- Keeps two small plugs seated on a joint's circuit board, and guides four insulated wires without a jacket, 0.5 mm each over the insulation, from a tube above to the front plug.
- Datum: the tops of two ears on the joint's housing, z = 0; x runs from ear to ear, y from front to back.
- The ears' inner faces are 16.2 apart. Each ear has two M2 threads, at x ±9.8, y ±2.8.
- The board's surface is at z = -2.9. The plugs stand up to 1.9 above it, at the front and back.
- Two screw heads, 3.8 across, stand 2 above the board at (7, 7.7) and (-7, -7.7).
- A tube clamp 24 across covers everything from z = 1.7 up. The wires come down its 10 mm tube at the centre.
- The housing is 25 across, with flats 23 apart. An upright bridge is screwed against its back flat.
- No tool reaches it once the clamp is on; nothing here moves.
- 400 a year (two per product).

There is 1.7 mm of height and no access for a screwdriver, so the clamp above has to hold this part in. It is a 1.5 mm plate with 0.2 mm to spare. Two pegs in diagonal M2 holes keep it from shifting. They are 1.2 mm thick, because the thread is only 1.57 mm wide inside and a printed peg can come out 0.2 mm over. A 1.5 mm peg could then measure 1.7 and jam; these measure 1.4 and still drop in.

A tongue 1 mm thick and 15.7 mm wide hangs between the ears. Its underside is 1.9 mm above the board, level with the tallest plug, so a plug of that height can lift only by the plate's 0.2 mm.

On top, a channel 4 mm wide and 1 mm deep takes the four wires side by side, clear of the clamp. At each end the plate is cut through, so the wires can turn down over the edge to the plug. Both ends are alike, and the part fits either way round. Pegs, tongue and channel on so thin a plate suit powder printing in nylon, which also backs up the wires' own insulation.

The part in build123d (millimetres):

```python
"""Plug keeper. Lies on the housing's ears and closes the tube above; the incoming wires run forward in its channel. Here the ears' tops are at z = 18.5, not 0."""

from build123d import *

MODULE_D, MODULE_FLATS = 25, 23
EAR_TOP = 18.5
EAR_SPOTS = [(x, y) for x in (-9.8, 9.8) for y in (-2.8, 2.8)]
TONGUE_W, TONGUE_FLAT, TONGUE_TIP, TONGUE_T = 16.1, 2.8, (2.5, 8.5), 1  # keeps both plugs in; this part's is narrower, PRINTED_TONGUE_W
TONGUE_JAW_W, TONGUE_JAW_R = 6, 5.5  # for a tongue that runs on to the board's edge; not used here
PRINTED_TONGUE_W = 15.7
KEEPER_T, KEEPER_CHANNEL, KEEPER_PEG = 1.5, (4, 1), (1.2, 2)  # the pegs enter M2 threads, 1.57 wide inside, even if printed 0.2 over
ON_BASE = (Align.CENTER, Align.CENTER, Align.MIN)


def pattern(place, spots):
    return [place * Pos(x, y) for x, y in spots]


def flatted(d=MODULE_D, flats=MODULE_FLATS):
    """The outline of a module or clamp: a circle with four flats."""
    with BuildSketch() as outline:
        Circle(d / 2)
        Rectangle(flats, flats, mode=Mode.INTERSECT)
    return outline.sketch


def corners(sketch, *points):
    return [sketch.vertices().sort_by_distance((x, y, 0))[0] for x, y in points]


def tongue(module, jaws=(), width=TONGUE_W):
    """jaws: the ways, 1 or -1 along y, in which it runs on to the board's edge; this part has none."""
    half = [(TONGUE_TIP[0], -TONGUE_TIP[1]), (width / 2, -TONGUE_FLAT), (width / 2, TONGUE_FLAT), TONGUE_TIP]
    with BuildSketch() as outline:
        Polygon(*half, *[(-x, -y) for x, y in half], align=None)
        for way in jaws:
            with Locations((0, way * MODULE_FLATS / 4)):
                Rectangle(TONGUE_JAW_W, MODULE_FLATS / 2)
        roots = corners(outline, *[(x, way * TONGUE_TIP[1]) for way in jaws for x in (-TONGUE_JAW_W / 2, TONGUE_JAW_W / 2)])
        fillet([corner for corner in outline.vertices() if corner not in roots], 1)
        if jaws:
            fillet(corners(outline, *[(root.X, root.Y) for root in roots]), TONGUE_JAW_R)
    extrude(module * Pos(0, 0, EAR_TOP) * outline.sketch, -TONGUE_T)


(width, depth), (peg_d, peg_length) = KEEPER_CHANNEL, KEEPER_PEG
with BuildPart() as keeper:
    extrude(Pos(0, 0, EAR_TOP) * flatted(MODULE_D, MODULE_FLATS - 0.4), KEEPER_T)
    tongue(Pos(), (), PRINTED_TONGUE_W)
    with Locations(*pattern(Pos(0, 0, EAR_TOP - peg_length), EAR_SPOTS[::3])):
        Cylinder(peg_d / 2, peg_length, align=ON_BASE)
    with Locations((0, 0, EAR_TOP + KEEPER_T)):
        Box(width, MODULE_D, depth, align=(Align.CENTER, Align.CENTER, Align.MAX), mode=Mode.SUBTRACT)
    with Locations(*[(0, way * (TONGUE_TIP[1] + width / 2), EAR_TOP) for way in (1, -1)]):
        Box(width, width, KEEPER_T, align=ON_BASE, mode=Mode.SUBTRACT)

result = keeper.part
```
